- Holds two equal geared drives and hangs them on a car's heater box.
- Datum: drive 1's output axis, z from the lowest plane. Drive 2's axis is at (−115.5, 3.5), turned −64°.
- Each drive, about its own axis, has three ears, 10.8 mm across with 4.5 mm holes, z 24 to 29, at (−39, 38.7), (−39.3, −12.5) and (40.2, 38.7).
- Its body fills x −27 to 36.5, y −20 to 47, down to z 2.5. Two 4.6 mm studs reach z 0.6 at (−14.5, 19.3) and (−14.1, 8.4). Its plug socket runs to x 51, y −11.3 to 17.3.
- Heater-box sockets, 9.2 mm round and 8 deep, open toward −y at (−166, 47.2, 18), (−59.3, 41.4, 28) and (66, 42.7, 28). Ledges to latch on: (−90, −94, 26), (34, −74, 29).
- A wiring harness is tied to its edge at (−145, 47.8), (−59.5, −27.8), (7, −38.3), (45.3, −32) and (39, −57.5).
- Each drive pushes sideways with 45 N.
- −40 to +85 °C; fitted without tools; 300,000 a year.

Clips, seats and prongs in one piece call for moulding, and PP-GF30 keeps a part this large light and cheap.

A 2 mm plate with a raised rim joins two pockets. Their floors have windows, which also clear the drives' studs. At each drive a hood and a bridge press on two ears by 0.04 mm, and small beads hold them sideways. The third ear goes over a post, 4.54 mm at its foot, whose 3° taper fills the 4.5 mm hole. Two catches reach 0.7 mm over that ear. At 1.6 mm thick and about 13 mm long they strain 1.5 × 1.6 × 0.7/13² = 1%.

The prongs are crosses, 9.0 mm over the corners, so they fit the round sockets without thick sections. Shoulders stop them after 7.3 mm. Two legs end in hooks for the ledges.

Openings under hoods, bridges and catches let the mould's core reach in, so the tool needs no slides.

CAD program (CadQuery, mm):

```python
"""Carrier. Drive 1's output axis, the brief's datum, stands at (46, -13) here; z is the same."""

import cadquery as cq
from math import atan2, cos, degrees, radians, tan

DRAFT, SHUT_OFF = 0.7, 3  # on walls, and where the mould's steel shuts on steel
GAP = 0.1
CRUSH = 0.04  # by which ribs, seats and latches press on what they hold
RAMP = 15  # slope of the latches' holding faces, which draws them tight
ROOT_R = 0.5  # inside corners of mouldings
SERVOS = [((46, -13), 0), ((-69.5, -9.5), -64)]
WALL = 1.5
RIGHT = 34
DECK = 24
EAR_A, EAR_B, EAR_C = (-39, 38.7), (-39.3, -12.5), (40.2, 38.7)
EAR_R = 5.4
EAR_HOLE = 4.5
EAR_TOP = 29
PIP_D, PIP_H = 1.8, 0.3
SHEET, PLATE_Z, RIM_TOP, RIM_T, POCKET_TOP, POCKET_T = 2, 14, 19, 1.5, 18.5, 1.7
PLATE = [(-65.5, 50.3, 4), (-112, 29, 14), (-117.5, 1.5, 25), (-92.3, -50.5, 3), (-85, -54, 8), (-79, -62), (-64.5, -62),
         (-8.5, -35.3, 33), (20, -51.5, 24), (97.3, -51.5, 25), (97.3, 50.3, 22)]
POCKET = [(-38, 50.2, 20), (-38, -25.7, 21), (38, -25.7, 8.5), (38, 50.2, 10)]
NOTCH_Y, NOTCH_END = (-17, 20), 48.5
FLOOR_WINDOW = [(-14.8, 48.8), (-14.8, 25), (-17.3, 22), (-17.3, 3), (-14.8, 0), (-14.8, -24.3),
                (33, -24.3, 5), (36.5, -12), (36.5, 48.8, 8)]
SIDE_WINDOWS = [(-23, -30.2, 5.6, 5.2), (20.3, -31.5, 5.8, 7.6)]
NOTCH_RIBS = [((42, -13.8), (42, -9.8)), ((47.5, -13.8), (47.5, -9.8))]
ROOF_X, ROOF_TOP = -40.6, 31.3
HOOD = [(ROOF_X, 46.4), (-48.6, 46.4, 7), (-48.6, 34.5, 2), (ROOF_X, 28.3)]
HOOD_ROOM = [(-39.9, 45), (-46.9, 45, 5.5), (-46.9, 35.2, 1.5), (-39.9, 29.8)]
HOOD_WALL = ((-42, 45.5), (-36.3, 45.5))
BRIDGE = [(-46.7, -20.8), (-36.3, -20.8), (-36.3, -18.3), (ROOF_X, -18.3), (ROOF_X, -2.2), (-42.2, -2.2), (-44.3, -4), (-44.3, -18.3), (-46.7, -18.3)]
BRIDGE_ROOM = (-45.1, -39.9, -18.9, -5.4)
GUSSETS = [((-42.6, -3.8), (-48.4, 1.7)), ((-43.5, -5), (-51, -11.3))]
SEAT_X, SEAT_L, SEAT_R, POST_TOP = (-39.5, -37), 12.5, 3.2, 31
HOOD_PIP = (-54.6, 46.9)
CATCH_ANGLES, CATCH_W, CATCH_T, CATCH_BARB, CATCH_TOP = (70, -37), 4.2, 1.6, 0.7, 32
PRONG_R, PRONG_NOSE, PRONG_WING, FIN_T, FIN_H, NECK_START = 4.4, 7.3, 7.6, 2.4, 3.2, 15
PRONGS = [(-120, 41.5, 18, 27), (-13.3, 35.7, 28, 15), (112, 37, 28, 28.6)]  # x and y of the tip, height, length
BARREL_R, BARREL_Y, MARK_D, CARRIER_TOP = 5.7, (8.8, 21.2), 4, 34
PRONG_WINDOW = [(-24, 21), (-3.6, 21), (-3.6, 32), (-5, 32), (-6.5, 39.8, 6.5), (-20.8, 39.8, 6.5), (-22.4, 31.3), (-24, 31.3)]
ARM_X, ARM_Y = (96.2, 107.8), (8.2, 28)
CHANNEL = [(-78.5, -60.8), (-75.6, -68, 10), (-74.8, -77, 12), (-69, -86, 12), (-59, -93), (-56, -90.5), (-44.3, -104.6), (-42.5, -103.2), (-63.8, -60.3)]
CHANNEL_ROOM = [(-76, -62.6), (-74, -67.7, 10), (-73.2, -76.5, 10.5), (-67.9, -84.9, 10.5),
                (-59.2, -91), (-55.8, -88.2, 1), (-45.8, -100, 1), (-64.6, -62.2)]  # its tip is rounded for the mould's steel
CHANNEL_TOP, CHANNEL_RAMP = 28, ((-85, -53.5), (-77.5, -61.5))
CHANNEL_KEEL = cq.Plane((0, -78, 0), normal=(0, 0.45, 1))  # the channel's floor rises toward its tip
CHANNEL_HOOK = [(-44.5, -102.5), (-43.4, -105.8), (-46.3, -108.8, 0.6), (-44.8, -110.3, 0.6), (-41.3, -107, 2), (-40.5, -102)]
TIE_TAB = [(-68.6, -86), (-74.4, -92.9), (-66.8, -101.2), (-58.8, -92.2)]
TIE_SLOT = [(-67.3, -89.9), (-69.8, -93.4), (-71, -94.7), (-69.8, -96), (-67.6, -94.4), (-66.2, -95.8), (-63.5, -92.7)]
CHANNEL_FOOT = [(-56.2, -89.6), (-58.8, -93.6), (-56, -97.3), (-60.2, -100.4), (-53.4, -108.9), (-49.1, -105.5), (-47.5, -106.5), (-45, -102.5)]
CHANNEL_LIP = ((-59.5, -100), (-52.9, -108.2))
LEG = [(63.8, -50), (64.3, -74.5), (81.8, -84.5), (91.7, -43)]
LEG_RIBS = [((64.7, -50.5), (65.3, -75)), ((71.3, -50.5), (70.5, -78)), ((81, -49), (76.3, -81.5)), ((90.4, -44), (81, -84))]
UNDER_RIBS, UNDER_RIB_H = [((67, -39), (67, -75)), ((72.5, -39), (72, -78)), ((78, -38.5), (77, -81))], (8, 1)  # tie the leg to the pocket
LEG_RIB_TOP, FOOT_PLACE, FOOT_L, FOOT_TOP, HOOK_L, HOOK_H = (18.5, 25), ((62.4, -72.6), -30.5), 23.4, 31, 6, 4
FOOT = [(0, 0), (0, -6), (4, -6), (4.5, -10.5, 4), (19.5, -10.5), (19.5, -6), (20.2, -6), (20.2, 0)]
FOOT_LIP = ((8, -9.7), (19.3, -9.7))
EDGE_TAB = [(15.7, -48), (13.3, -55.3, 2), (22, -58.3, 2), (24.6, -50.5)]
LUG_PAIRS = [((-99, 34.8), 115), ((-13.5, -40.8), 272), ((53, -51.3), 270), ((91.3, -45), -17), ((85, -70.5), -15)]
HARNESS_PITCH, HARNESS_W, HARNESS_L, HARNESS_TOP = 7.8, 3.1, 6.5, 18


def sides(corners):
    """Each corner's point, with the directions of the sides that lead to it and away from it."""
    points = [cq.Vector(*c[:2]) for c in corners]
    ways = [(b - a).normalized() for a, b in zip(points, points[1:] + points[:1])]
    return list(zip(points, ways[-1:] + ways[:-1], ways))


def outline(corners, z):
    """A wire through the corners, rounded where they give a radius."""
    turns = []
    for corner, (p, u, v) in zip(corners, sides(corners)):
        if len(corner) > 2:
            r, half = corner[2], u.getAngle(v) / 2
            reach = r * tan(half)
            turns.append((p - u * reach, p + (v - u).normalized() * (r / cos(half) - r), p + v * reach))
        else:
            turns.append((p,))
    start = turns[-1][-1]
    s = cq.Workplane("XY", origin=(0, 0, z)).moveTo(start.x, start.y)
    for first, *arc in turns:
        s = s.lineTo(first.x, first.y)
        if arc:
            s = s.threePointArc(*[(q.x, q.y) for q in arc])
    return s.wire()


def oblong(x0, x1, y0, y1):
    return [(x0, y0), (x1, y0), (x1, y1), (x0, y1)]


def inset(corners, by):
    """The corners of the outline moved inward; radii follow."""
    area = sum(a[0] * b[1] - a[1] * b[0] for a, b in zip(corners, corners[1:] + corners[:1]))
    left = by if area > 0 else -by
    moved = []
    for corner, (p, u, v) in zip(corners, sides(corners)):
        q = p + cq.Vector(0, 0, 1).cross(u + v) * (left / (1 + u.dot(v)))
        growth = -left if u.cross(v).z > 0 else left
        moved.append((q.x, q.y, *[r + growth for r in corner[2:]]))
    return moved


def lean(height, angle=DRAFT):
    """How far a drafted face moves over this height."""
    return height * tan(radians(angle))


def prism(corners, z0, z1, angle=DRAFT, edge=0):
    """The outline raised or sunk from z0 to z1, narrowing by the draft; the far edge may be rounded."""
    if angle:
        far = inset(corners, lean(abs(z1 - z0), angle))
        body = cq.Workplane(obj=cq.Solid.makeLoft([outline(corners, z0).val(), outline(far, z1).val()], True))
    else:
        body = outline(corners, z0).extrude(z1 - z0)
    if edge:
        body = body.faces(">Z" if z1 > z0 else "<Z").edges().fillet(edge)
    return body


def peg(d, at, z0, z1, angle=DRAFT):
    """A round post or core, narrowing upward by the draft."""
    height = z1 - z0
    return cq.Workplane(obj=cq.Solid.makeCone(d / 2, d / 2 - lean(height, angle), height, cq.Vector(*at, z0)))


def put(body, at, angle):
    return body.rotate((0, 0, 0), (0, 0, 1), angle).translate((*at, 0))


def trim(body, origin, normal):
    """The body without what lies above a plane."""
    return body.cut(cq.Workplane(cq.Plane(origin, normal=normal)).box(400, 400, 100, centered=(True, True, False)))


def rib(a, b, width, z0, top_a, top_b=None):
    """A drafted rib from a to b; its top slopes if the two heights differ."""
    run, top_b = cq.Vector(*b) - cq.Vector(*a), top_b or top_a
    body = prism(oblong(0, run.Length, -width / 2, width / 2), z0, max(top_a, top_b))
    if top_a != top_b:
        body = trim(body, (0, 0, top_a), (top_a - top_b, 0, run.Length))
    return put(body, a, degrees(atan2(run.y, run.x)))


def slab(corners, y0, y1):
    """A side view in x and z, drawn out from y0 to y1."""
    return cq.Workplane("XZ", origin=(0, y0, 0)).polyline(corners).close().extrude(y0 - y1)


def pocket_room():
    """A servo's pocket with the notch for its socket."""
    notch = [(POCKET[2][0], NOTCH_Y[0]), (NOTCH_END + 5, NOTCH_Y[0]), (NOTCH_END + 5, NOTCH_Y[1]), (POCKET[3][0], NOTCH_Y[1])]
    room = prism(POCKET[:3] + notch + POCKET[3:], DECK, SHEET, edge=ROOT_R)
    for a, b in NOTCH_RIBS:
        room = room.cut(rib(a, b, WALL, SHEET - 1, SHEET + 3))
    return room


def channel(corners, top, floor):
    above = cq.Workplane(CHANNEL_KEEL).workplane(offset=floor).box(400, 400, 100, centered=(True, True, False))
    return prism(corners, top, floor).intersect(above)


def channel_room():
    return channel(CHANNEL_ROOM, CHANNEL_TOP, SHEET)


def carrier_cores():
    """What is open from below: under hoods, bridges, catches, posts, the middle prong's stand and the lugs."""
    under, foot = EAR_TOP - CRUSH, lean(EAR_TOP - PLATE_Z, SHUT_OFF)
    half = CATCH_W / 2 + GAP + foot
    window = prism(oblong(EAR_R - CATCH_BARB - GAP - foot, EAR_R + 0.4 + foot, -half, half), PLATE_Z, CATCH_TOP, SHUT_OFF)
    window = trim(window, (EAR_R - lean(EAR_TOP - DECK), 0, under), (lean(1, RAMP), 0, 1))
    seat = [prism(HOOD_ROOM, PLATE_Z, under, SHUT_OFF), prism(oblong(*BRIDGE_ROOM), PLATE_Z, under, SHUT_OFF),
            peg(2.2, (EAR_C[0] + 0.6, EAR_C[1]), PLATE_Z, DECK - 1.5), *[put(window, EAR_C, a) for a in CATCH_ANGLES]]
    x, _, z, _ = PRONGS[1]
    stand = prism(oblong(x - BARREL_R + SHEET, x + BARREL_R - SHEET, BARREL_Y[0] + SHEET, BARREL_Y[1] - SHEET), PLATE_Z, z + 3.5)
    stand = stand.faces(">Z").edges("|Y").chamfer(2)
    throat = [prism(oblong(1.3, HARNESS_L - SHEET, y - 2, y + 2), PLATE_Z, HARNESS_TOP - SHEET, SHUT_OFF) for y in (-HARNESS_PITCH / 2, HARNESS_PITCH / 2)]
    return [put(c, *at) for at in SERVOS for c in seat] + [stand] + [put(c, *at) for at in LUG_PAIRS for c in throat]


def seats():
    """One servo's hood, bridge, rests and catches; a bead on each rest and the taper of the post hold the ears without play."""
    inner, outer, foot = EAR_R - CATCH_BARB, EAR_R + 0.4 + CATCH_T, lean(EAR_TOP - PLATE_Z - 1, SHUT_OFF)
    catch = prism(oblong(inner - foot, outer + foot, -CATCH_W / 2 - foot, CATCH_W / 2 + foot), PLATE_Z + 1, CATCH_TOP, SHUT_OFF)
    catch = trim(catch, (inner, 0, EAR_TOP + 0.6), (-2, 0, 1))
    body = (
        prism(HOOD, PLATE_Z, ROOF_TOP)
        .union(rib(*HOOD_WALL, SHEET, PLATE_Z, ROOF_TOP))
        .union(prism(BRIDGE, PLATE_Z + 1, ROOF_TOP))
    )
    for a, b in GUSSETS:
        body = body.union(rib(a, b, SHEET, PLATE_Z + 1, ROOF_TOP, PLATE_Z + SHEET + 1))
    for (_, y), side in ((EAR_A, 1), (EAR_B, -1)):
        body = body.union(prism(oblong(*SEAT_X, y - SEAT_L / 2, y + SEAT_L / 2), PLATE_Z + 1, DECK))
        body = body.union(rib(*[(SEAT_X[0] + 0.7, y + side * r) for r in (EAR_R - CRUSH, EAR_R + 1.5)], 1, DECK, DECK + 2))
    body = body.union(peg(2 * SEAT_R, EAR_C, PLATE_Z + 1, DECK))
    body = body.union(peg(EAR_HOLE + CRUSH, EAR_C, DECK, POST_TOP, SHUT_OFF).faces(">Z").edges().chamfer(0.6))
    for a in CATCH_ANGLES:
        body = body.union(put(catch, EAR_C, a))
    return body


def prong_face(index):
    """The blade of a prong: a round nose, then a shoulder on the right, and on both sides of the middle one."""
    x, y, _, length = PRONGS[index]
    nose = [(PRONG_R, -PRONG_NOSE), (PRONG_R, 0, PRONG_R - 0.1), (-PRONG_R, 0, PRONG_R - 0.1)]
    shoulder = [(PRONG_WING, -PRONG_NOSE - 4), (PRONG_WING, -PRONG_NOSE)]
    back = [[(-PRONG_R, -length), (PRONG_WING - 0.5, -length), (PRONG_WING + 2, -NECK_START - 1), (PRONG_WING, -NECK_START)],
            [(-PRONG_R, -PRONG_NOSE), (-PRONG_WING, -PRONG_NOSE), (-PRONG_WING, -PRONG_NOSE - 4), (-BARREL_R + 0.5, -length), (BARREL_R - 0.5, -length)],
            [(-PRONG_R, -length), (PRONG_R + 0.7, -length), (PRONG_R + 0.7, -18)]][index]
    return [(x + c[0], y + c[1], *c[2:]) for c in back + shoulder + nose]


def prong(index):
    x, y, z, length = PRONGS[index]
    fin = oblong(x - FIN_T / 2, x + FIN_T / 2, y - length, y - 0.2)
    upper = prism(fin, z, z + SHEET / 2 + FIN_H).faces(">Z").edges(">Y").fillet(FIN_H - 0.4)
    lower = prism(fin, z, z - SHEET / 2 - FIN_H + 0.4).faces("<Z").edges(">Y").fillet(FIN_H - 0.4)
    body = upper.union(lower).union(prism(prong_face(index), z - SHEET / 2, z + SHEET / 2, 0))
    if index == 0:  # the left prong's neck is doubled from below
        neck = [(x, y - length), *prong_face(0)[1:4], (x, y - NECK_START)]
        body = body.union(prism(neck, z - SHEET / 2, z - 1.5 * SHEET))
    return body


def arm_corners():
    """Side view of the arm that rises from the rim to the right prong."""
    z = PRONGS[2][2]
    return [(ARM_X[0], PLATE_Z + SHEET), (ARM_X[0] + 2.2, PLATE_Z + SHEET), (ARM_X[1] + 1, z - SHEET / 2), (ARM_X[1] + 1, z + SHEET / 2), (ARM_X[1], z + SHEET / 2), (ARM_X[0], RIM_TOP)]


def harness_lugs():
    # Two arches for a harness tie; the tongue between them is a plain bar
    arch = prism(oblong(-RIM_T + GAP, HARNESS_L, -HARNESS_W / 2, HARNESS_W / 2), PLATE_Z, HARNESS_TOP)
    arch = arch.faces(">Z").edges(">X").fillet(3)
    bar = prism(oblong(HARNESS_L - 1.8, HARNESS_L - 0.4, -HARNESS_PITCH / 2, HARNESS_PITCH / 2), PLATE_Z, PLATE_Z + 1.2, 0)
    return bar.union(arch.translate((0, -HARNESS_PITCH / 2, 0))).union(arch.translate((0, HARNESS_PITCH / 2, 0)))


top = PLATE_Z + SHEET
body = prism(PLATE, PLATE_Z, RIM_TOP)

# left prong, ribbed leg, edge tab and harness lugs
body = body.union(prong(0))
for corners in (LEG, EDGE_TAB):
    body = body.union(prism(corners, PLATE_Z, top, 0))
for a, b in LEG_RIBS:
    body = body.union(rib(a, b, WALL, top - 1, *LEG_RIB_TOP))
for a, b in UNDER_RIBS:
    body = body.union(rib(a, b, WALL, PLATE_Z, *[PLATE_Z + h for h in UNDER_RIB_H]).mirror("XY", (0, 0, PLATE_Z)))
lugs = harness_lugs()
for at in LUG_PAIRS:
    body = body.union(put(lugs, *at))
body = body.cut(prism(inset(PLATE, RIM_T), LEG_RIB_TOP[1], top, edge=ROOT_R))
for part in (
    prism(FOOT, PLATE_Z, top, 0),
    prism(oblong(-0.2, FOOT_L, -SHEET, 0.2), PLATE_Z, FOOT_TOP),
    rib((1, -1), (1, -5.8), WALL, top - 1, FOOT_TOP, top + 1),
    rib(*FOOT_LIP, 1.2, top - 1, top + 2),
    prism(oblong(FOOT_L - 2.4, FOOT_L - 0.2, -HOOK_L, -1), FOOT_TOP - HOOK_H, FOOT_TOP, 0),
):
    body = body.union(put(part, *FOOT_PLACE))

# channel leg
body = (
    body.union(prism(CHANNEL, PLATE_Z, CHANNEL_TOP))
    .union(channel(CHANNEL, PLATE_Z, 0))
    .union(rib(*CHANNEL_RAMP, WALL, top - 1, RIM_TOP, CHANNEL_TOP))
    .union(prism(CHANNEL_HOOK, CHANNEL_TOP - HOOK_H, CHANNEL_TOP, 0))
)
for corners in (TIE_TAB, CHANNEL_FOOT):
    body = body.union(prism(corners, PLATE_Z, top, 0))
body = (
    body.union(rib(*CHANNEL_LIP, 1.2, top - 1, top + 2))
    .cut(channel_room())
    .cut(prism(TIE_SLOT, PLATE_Z, top, 0))
)

# pockets and seats
wall = inset(POCKET, -POCKET_T)
notch = oblong(RIGHT, NOTCH_END, NOTCH_Y[0] - POCKET_T, NOTCH_Y[1] + POCKET_T)
for part in (
    prism(wall, PLATE_Z, POCKET_TOP),
    prism(wall, PLATE_Z, 0, edge=WALL),
    prism(notch, PLATE_Z, top + 1),
    prism(notch, PLATE_Z, 0),
    seats(),
):
    for at in SERVOS:
        body = body.union(put(part, *at))
for part in (pocket_room(), prism(FLOOR_WINDOW, 0, SHEET, 0)):
    for at in SERVOS:
        body = body.cut(put(part, *at))
for x, y, length, width in SIDE_WINDOWS:
    window = slab([(-length / 2, PLATE_Z), (length / 2, PLATE_Z), (length / 2, top), (-length / 2 - 2.5, top), (-length / 2, top - 1.2)], -width / 2, width / 2)
    body = body.cut(put(window.translate((x, y, 0)), *SERVOS[1]))
body = body.union(cq.Workplane("XY", origin=(*HOOD_PIP, ROOF_TOP)).circle(PIP_D / 2).extrude(PIP_H))

# prongs
x, _, z, _ = PRONGS[1]
body = body.cut(prism(PRONG_WINDOW, PLATE_Z, top, 0))
stand = prism(oblong(x - BARREL_R, x + BARREL_R, *BARREL_Y), PLATE_Z, CARRIER_TOP - 0.3)
stand = stand.faces(">Z").edges("|Y").fillet(BARREL_R - 0.6)
mark = cq.Workplane("XY", origin=(x, sum(BARREL_Y) / 2, CARRIER_TOP - 1.5)).circle(MARK_D / 2).extrude(1.5)
for part in (stand, mark, slab(arm_corners(), *ARM_Y), prong(1), prong(2)):
    body = body.union(part)
for core in carrier_cores():
    body = body.cut(core)

result = body
```
